The belt drive of a rotary axis sits at the rear of an aluminium body and needs closing against chips and coolant. Places are (across, up) from the spindle axis, seen from the rear; heights count rearward from the body's rear face.

Inside are a 68.4 pulley on the axis, 16 high, with a belt running to an 18 pulley at (−82.5, 4), also 16 high. The spindle's turning tail, 21.5 across, ends at height 20; a bar may come out through it, so it must stay open to the outside while coolant is kept from the belt. A round panel connector with M16 thread goes at (−55.5, −30.5). Below the belt, down to −46, lie a signal board, a cable gland and leads, up to 15 high.

The body offers M4 threads at (−108.7, −41.7), (−43, 32.5) and (23.3, −41.7), and 3 mm dowels at (−33, 34.5) and (15, −43). Its outline reaches from −117.5 to 45 across and from −58 up to 40. On the right its upper corner is cut from (22.5, 40) to (45, 17.5); below (45, −12.5) it draws in to a waist at (32.5, −27.5), and a foot juts out to 52 below −48. The cover carries no load but its connector's plug. Make one.

With no load to carry, the cover can be PVC: it stands coolant and mills easily. One piece does not justify a mould.

It is 22 deep with a 5 thick face, so the room inside is 17 deep and clears both pulleys by 1. The wall round the room is thinnest above the large pulley, at 2.5. The outline lies 1 inside the body's, which hides small errors of fit; only the lower edge stops well short of the body's, at −49.5, 3 below the room.

The tail ends inside a 22 opening, 2 below the outer face. A groove there, 24.1 across and 2 wide, holds an O-ring 21.5 × 1.5. It is squeezed by 0.2 of its 1.5 and wipes the tail, so whatever runs through the spindle drips outside. Two notches, 6 wide and 1.5 deep, drain the lower rim.

The dowels centre the opening on the spindle; the M4 heads are sunk. Seven round-bottomed grooves run down the outer face from the top edge.

The model, in build123d:

```python
"""Cover. z = 0 lies on the body."""

import math
from build123d import *

TOP = 40
LEFT = 117.5
HALF = 45
CREST = 22.5
SIDE_LOW = -12.5
WAIST = 32.5
WAIST_TOP = -27.5
CORNER_R = 5
SHOULDER_R = 3
NECK_R = 12
COVER_T = 22
COVER_INSET = 1
COVER_LOW = -49.5
COVER_CHAMFER = 1.2
COVER_FACE_T = 5
OPENING_D = 22
TAIL_GROOVE_D = 24.1
TAIL_GROOVE_W = 2
TAIL_GROOVE_Z = 19
DRAINS, DRAIN_W, DRAIN_DEPTH = (-85, -15), 6, 1.5  # notches in the lower rim
GROOVES, GROOVE_PITCH, GROOVE_FIRST, GROOVE_LOW = 7, 8.7, -108.3, 14
GROOVE_R, GROOVE_DEPTH = 2, 1.8
COVER_SCREWS = [(-108.7, -41.7), (-43, 32.5), (23.3, -41.7)]
COVER_CBORE_D, COVER_CBORE_DEPTH = 8.5, 4.2
DOWELS = [(-33, 34.5), (15, -43)]
COVER_DOWEL_D, COVER_DOWEL_DEPTH = 3.1, 5
SOCKET_AT = (-55.5, -30.5)
SOCKET_HOLE = 16.2  # GX16 panel hole
ROOM_R = 36.5
ROOM_LEFT, ROOM_TOP, ROOM_LOW, ROOM_RIGHT = -113.5, 36, -46.5, 9
ROOM_CORNER_R = 4.5
BOSS_R = 6.3
MOTOR_AT = (-82.5, 4)
BELT_PITCH = 3
WHEEL_TEETH, PINION_TEETH = 72, 16
WHEEL_R, PINION_R = (n * BELT_PITCH / (2 * math.pi) for n in (WHEEL_TEETH, PINION_TEETH))
BELT_CENTRES = math.hypot(*MOTOR_AT)
BELT_HEADING = math.degrees(math.atan2(MOTOR_AT[1], MOTOR_AT[0]))
BELT_SPREAD = math.asin((WHEEL_R - PINION_R) / BELT_CENTRES)
TAIL_EDGE = 0.3
CLEAR = {3: 3.4, 4: 4.5, 5: 5.5}
UP = (Align.CENTER, Align.CENTER, Align.MIN)


def polar(r, angle):
    return r * math.cos(math.radians(angle)), r * math.sin(math.radians(angle))


def rounded(*corners):
    """A polygon of (x, y, corner radius)."""
    with BuildSketch() as shape:
        Polygon(*[c[:2] for c in corners], align=None)
        for x, y, radius in corners:
            if radius:
                fillet(shape.vertices().sort_by_distance((x, y, 0))[0], radius)
    return shape.sketch


FLANK = [(WAIST, WAIST_TOP, NECK_R), (HALF, SIDE_LOW, SHOULDER_R), (HALF, TOP - HALF + CREST, SHOULDER_R), (CREST, TOP, SHOULDER_R)]


def cover_outline():
    low = COVER_LOW - COVER_INSET
    with BuildSketch() as outline:
        add(rounded((-LEFT, low, CORNER_R), (WAIST, low, CORNER_R), *FLANK, (-LEFT, TOP, CORNER_R)))
        offset(amount=-COVER_INSET)
    return outline.sketch


def belt_space(*lower_corners):
    """Round the large pulley, along the belt's upper run and past the boss of the upper cover screw."""
    normal = BELT_HEADING - 90 + math.degrees(BELT_SPREAD)
    touch = polar(ROOM_R, normal)
    boss_x = COVER_SCREWS[1][0] - BOSS_R
    boss_y = touch[1] + (touch[0] - boss_x) / math.tan(math.radians(normal))
    with BuildSketch() as outline:
        add(rounded((ROOM_LEFT, ROOM_TOP, ROOM_CORNER_R), *lower_corners, (ROOM_RIGHT, 0, 0), (*touch, 0), (boss_x, boss_y, ROOM_CORNER_R), (boss_x, ROOM_TOP, ROOM_CORNER_R)))
        Circle(ROOM_R)
    return outline.sketch


def room_outline():
    """With room below the belt for board, gland and leads."""
    x, y = (v + BOSS_R for v in COVER_SCREWS[0])
    with BuildSketch() as outline:
        add(belt_space((ROOM_LEFT, y, ROOM_CORNER_R), (x, y, BOSS_R - 0.3), (x, ROOM_LOW, ROOM_CORNER_R), (ROOM_RIGHT, ROOM_LOW, ROOM_CORNER_R)))
        fillet(outline.vertices().sort_by_distance((ROOM_RIGHT, -ROOM_R, 0))[0], SHOULDER_R)
    return outline.sketch


with BuildPart() as cover:
    extrude(cover_outline(), amount=COVER_T)
    chamfer(cover.faces().sort_by(Axis.Z)[-1].edges(), COVER_CHAMFER)
    extrude(room_outline(), amount=COVER_T - COVER_FACE_T, mode=Mode.SUBTRACT)
    with Locations(*[(x, ROOM_LOW) for x in DRAINS]):
        Box(DRAIN_W, 2 * (ROOM_LOW - COVER_LOW), DRAIN_DEPTH, align=UP, mode=Mode.SUBTRACT)
    with Locations(Location((0, 0, COVER_T - COVER_FACE_T), (180, 0, 0))):
        CounterSinkHole(OPENING_D / 2, OPENING_D / 2 + TAIL_EDGE, COVER_FACE_T, 90)
    with Locations((0, 0, TAIL_GROOVE_Z)):
        Cylinder(TAIL_GROOVE_D / 2, TAIL_GROOVE_W, mode=Mode.SUBTRACT)
    with Locations((0, 0, COVER_T)):
        with Locations(SOCKET_AT):
            Hole(SOCKET_HOLE / 2)
        with Locations(*COVER_SCREWS):
            CounterBoreHole(CLEAR[4] / 2, COVER_CBORE_D / 2, COVER_CBORE_DEPTH)
    with Locations(*DOWELS):
        Cylinder(COVER_DOWEL_D / 2, COVER_DOWEL_DEPTH, align=UP, mode=Mode.SUBTRACT)
    with BuildPart(mode=Mode.PRIVATE) as groove:
        with BuildSketch():
            with Locations((0, (TOP - GROOVE_LOW + GROOVE_R) / 2)):
                SlotCenterToCenter(TOP - GROOVE_LOW + GROOVE_R, 2 * GROOVE_R, rotation=90)
            split(bisect_by=Plane.YZ)
        revolve(axis=Axis.Y, revolution_arc=180)
    with Locations(*[(GROOVE_FIRST + k * GROOVE_PITCH, GROOVE_LOW, COVER_T + GROOVE_R - GROOVE_DEPTH) for k in range(GROOVES)]):
        add(groove.part, mode=Mode.SUBTRACT)

result = cover.part
```
